The spring balancer of a robot arm pulls through this rod, always in tension, with up to 13.7 kN. The rod slides about 330 mm at each full lean of the arm, day and night, and its lower end is out in salty, wet air.

Positions are from the upper end. The piston's socket, 75.1 mm wide, holds the first 10 mm, and an M20 screw reaches 25 mm into the rod. A plastic sleeve with a 74.91 mm bore is pressed on over the next 160 mm. Further down run a bronze bush of 75.2 mm bore and a wiper for a 75 mm rod. At 740 mm the foot of an eye bears on the rod's end, and its M24 stud reaches 33 mm in. One per robot, 600 a year.

Bush, wiper and sleeve all ask for one plain 75 mm diameter, so the rod needs no steps. It is C45 bar, cut and faced to 740 mm, with a thread in each end.

The pull is small for such a bar, and the threads decide. 13.7 kN on the 245 mm² of an M20 is 56 MPa; on the M24's 353 mm² it is 39 MPa. C45 is enough for that.

The M20 thread is 36 mm deep and the M24 thread 40 mm, so neither screw nor stud reaches the end of its thread before the parts meet.

The surface is the harder demand: it slides under a wiper in salty air. Hard chrome alone has fine cracks that let salt water through to the steel, and rust would then lift it and cut the wiper. So the rod gets 30 µm of nickel and 20 µm of hard chrome over it, with the threads masked. It is ground to 74.9 mm first, and the two layers bring it to 75 mm.

CAD program (build123d, mm):

```python
"""Piston rod, drawn upside down: its upper end, with the M20 thread, is z = 0, and the eye's end is z = 740."""

import math
from collections import namedtuple
from build123d import *

LEAD_IN = 1
PITCH = {3: 0.5, 4: 0.7, 5: 0.8, 6: 1, 8: 1.25, 10: 1.5, 12: 1.75, 16: 2, 20: 2.5, 24: 3}
BALANCER_ROD = 75
ROD_LENGTH = 740


def half_section(points):
    """The sketch of a round piece: points (radius, z), or (radius, z, blend) for a rounded corner."""
    with BuildSketch(Plane.XZ) as sketch:
        with BuildLine():
            Polyline([p[:2] for p in points], close=True)
        make_face()
        for p in points:
            if any(p[2:]):
                fillet(sketch.vertices().sort_by_distance((*p[:2], 0))[0], p[2])
    return sketch.sketch


def spun(points, at=Location()):
    with BuildPart() as part:
        revolve(half_section(points), Axis.Z)
    return at * part.part


def steps(start, *lands, edge=LEAD_IN, inside=False):
    """The line of a turned face from lands (diameter, up to z), with a chamfer on each edge that stands out."""
    line, way = [], -1 if inside else 1
    for k, (d, end) in enumerate(lands):
        rise = [way * (d - lands[n][0]) / 2 if 0 <= n < len(lands) else 9 for n in (k - 1, k + 1)]
        first, last = (min(edge, max(r, 0)) for r in rise)
        line += [(d / 2 - way * first, start), (d / 2, start + first), (d / 2, end - last), (d / 2 - way * last, end)]
        start = end
    return [p for k, p in enumerate(line) if not k or math.dist(p, line[k - 1]) > 1e-6]


Turned = namedtuple("Turned", "outer inner threads grooves", defaults=((), (), ()))  # threads: diameter, pitch, z at the open end, z at the far end; grooves: diameter, z from and to


def turned_section(shape):
    return half_section([*shape.outer, *(shape.inner[::-1] or [(0, shape.outer[-1][1]), (0, shape.outer[0][1])])])


Feature = namedtuple("Feature", "kind d depth planes other")
HOLES = ("drill", "ream", "tap")


def top(level, plane=Plane.XY):
    return (plane.offset(level), 1)


def under(level, plane=Plane.XY):
    return (plane.offset(level), -1)


def feature(kind, d, depth, face, points, other=0):
    plane, way = face
    return Feature(kind, d, depth, [Plane(plane.from_local_coords(p), plane.x_dir, plane.z_dir * way) for p in points or [(0, 0)]], other)


def tapped(d, depth, face, *points, pitch=None):
    return feature("tap", d, depth, face, points, pitch or PITCH[d])


def pilot(f):
    """Diameter and full depth of the drill that opens a hole."""
    return {"drill": (f.d, f.depth), "ream": (f.d - 0.3, f.depth), "tap": (round(f.d - f.other + 0.01, 1), f.depth + 3 * f.other)}[f.kind]


def cutter(f):
    """The room that one feature takes, below z = 0, or above it for a flat face."""
    if isinstance(f.d, tuple):
        with BuildPart() as part:
            with BuildSketch():
                if f.kind == "face":
                    Rectangle(*f.d)
                elif 2 * f.other < min(f.d):
                    RectangleRounded(*f.d, f.other)
                else:
                    SlotOverall(*f.d)
            extrude(amount=f.depth if f.kind == "face" else -f.depth)
        return part.part
    r, z = f.d / 2, -f.depth
    if f.kind in HOLES:
        d, depth = pilot(f)
        step = {"drill": [], "ream": [(r, z)], "tap": [(r, z), (d / 2, z)]}[f.kind]
        return spun([(0, 3), (r, 3), *step, (d / 2, -depth), (0, -depth - 0.3 * d)])
    return spun({"face": [(0, 0), (r, 0), (r, -z), (0, -z)],
                 "seat": [(0, 0), (r + LEAD_IN, 0), (r, -LEAD_IN), (r, z), (0, z)],
                 "spigot": [(r - LEAD_IN, 0), (f.other / 2, 0), (f.other / 2, z), (r, z), (r, -LEAD_IN)],
                 "channel": [(r - f.other / 2, 0), (r + f.other / 2, 0), (r + f.other / 2, z), (r - f.other / 2, z)]}.get(f.kind.replace("spot", "face"), [(0, 0), (r, 0), (r, z), (0, z)]))


def machine(features):
    """Cuts the features from the piece being built."""
    for holes in (False, True):
        if tools := [plane * tool for f in features if (f.kind in HOLES) == holes for tool in [cutter(f)] for plane in f.planes]:
            add(tools, mode=Mode.SUBTRACT)


PISTON_ROD, PISTON_ROD_HOLES = Turned(steps(0, (BALANCER_ROD, ROD_LENGTH))), [tapped(20, 36, under(0)), tapped(24, 40, top(ROD_LENGTH))]
shape = PISTON_ROD
features = PISTON_ROD_HOLES

with BuildPart() as part:
    revolve(turned_section(shape), Axis.Z)
    for d, z0, z1 in shape.grooves:
        revolve(half_section([(d / 2, z0), (d, z0), (d, z1), (d / 2, z1)]), Axis.Z, mode=Mode.SUBTRACT)
    machine(features)

result = part.part
```
